A small plastic petrol tank has to stand on top of a gearbox, close to an exhaust, on a machine built 150 times a year. The datum is midway between two M8 threads in the gearbox's top, 30 mm to each side; the flat top reaches from 13 mm behind to 104 mm ahead and 55 mm to each side. The tank spans 12 to 152 mm ahead, 140 mm right to 100 mm left, and is 109 mm high; its moulding scatters by about 1 mm. Its fuel tap, 22 mm across corners, hangs 118 mm ahead and 106 mm right. A strap over the tank ends at M6 bolts 44 mm ahead, 160 mm right and 120 mm left. A hot pipe passes 213 mm ahead, 61 to 89 mm left, up to 39 mm above the gearbox. A belt pulley turns 140 to 160 mm left, from 26 mm behind to 150 mm ahead, up to 43 mm above the gearbox. Full, the tank weighs about 3 kg; the machine shakes.

One folded sheet locates the tank, carries the strap and shields the heat. It is 3 mm S235, laser-cut, bent and zinc-plated.

A tongue at the rear takes the two M8 bolts, where a spanner reaches them beside the tank. Low flanges in front and behind stop the tank from sliding. They stand 1.3 mm off it on each side, which takes up the moulding's scatter; the strap holds it down. Ears on both sides receive the strap's M6 bolts; the left one ends 8 mm short of the pulley. A 28 mm hole lets the tap through.

On the left front a third flange rises 106 mm, well above the pipe, and spans from the middle to 96 mm left, so it covers the pipe's width. It stands 14 mm off the tank, and air between them keeps the hot sheet away from the plastic.

CAD program (CadQuery, mm):

```python
"""Tank tray. X points ahead, Y left, Z up; the brief's datum, on the gearbox's top, is at x = 1378, y = 0, z = 0. Only the two heights in TANK count from the ground, 880 below that top."""

import math
import cadquery as cq

TANK = (1390, 1530, -140, 100, 883, 992)
TANK_PLAY = 1.3  # to each flange of its tray, for the scatter of a roto-moulding; the strap holds it down
TANK_BOLTS = [(1378, -30), (1378, 30)]
TAP_AT = (1496, -106)
SHIELD_GAP = 13


def flange(t, x, y0, y1, height, side=1):
    """A flange bent up along the base's edge at x, from y0 to y1; side is 1 if it faces ahead, -1 if back."""
    r = 2 * t  # outside the bend
    s = math.sqrt(0.5)
    return (
        cq.Workplane("XZ", origin=(x, y1, 0))
        .moveTo(0, 0)
        .threePointArc((side * r * s, r - r * s), (side * r, r))
        .lineTo(side * r, r + height)
        .lineTo(side * t, r + height)
        .lineTo(side * t, r)
        .threePointArc((side * t * s, r - t * s), (0, t))
        .close()
        .extrude(y1 - y0)
    )


def strap_bolts():
    return [(TANK[0] + 32, y) for y in (TANK[2] - 20, TANK[3] + 20)]


def make_tank_tray():
    x0, x1, y0, y1 = TANK[0] + 3 - TANK_PLAY, TANK[1] - 3 + TANK_PLAY, TANK[2] - 32, TANK[3] + 32
    x2 = x1 + SHIELD_GAP
    shape = [(1364, -45), (x0, -45), (x0, y0), (x0 + 60, y0), (x1, TANK[2]), (x1, -4), (x2, -4), (x2, TANK[3]), (x0 + 60, y1), (x0, y1), (x0, 45), (1364, 45)]
    base = (
        cq.Workplane("XY")
        .polyline(shape)
        .close()
        .extrude(3)
        .edges("|Z")
        .edges("<X or <Y or >Y")
        .fillet(6)
    )
    base = (
        base.faces(">Z")
        .workplane(origin=(0, 0, 0))
        .pushPoints(TANK_BOLTS)
        .hole(9)
        .pushPoints(strap_bolts())
        .hole(6.6)
        .pushPoints([TAP_AT])
        .hole(28)
    )
    return (
        base.union(flange(3, x1, -130, -30, 26))
        .union(flange(3, x2, 0, 96, 100))  # the tall flange stands off the tank and shields it from the exhaust pipe
        .union(flange(3, x0, -115, -60, 26, side=-1))
    )


result = make_tank_tray()
```
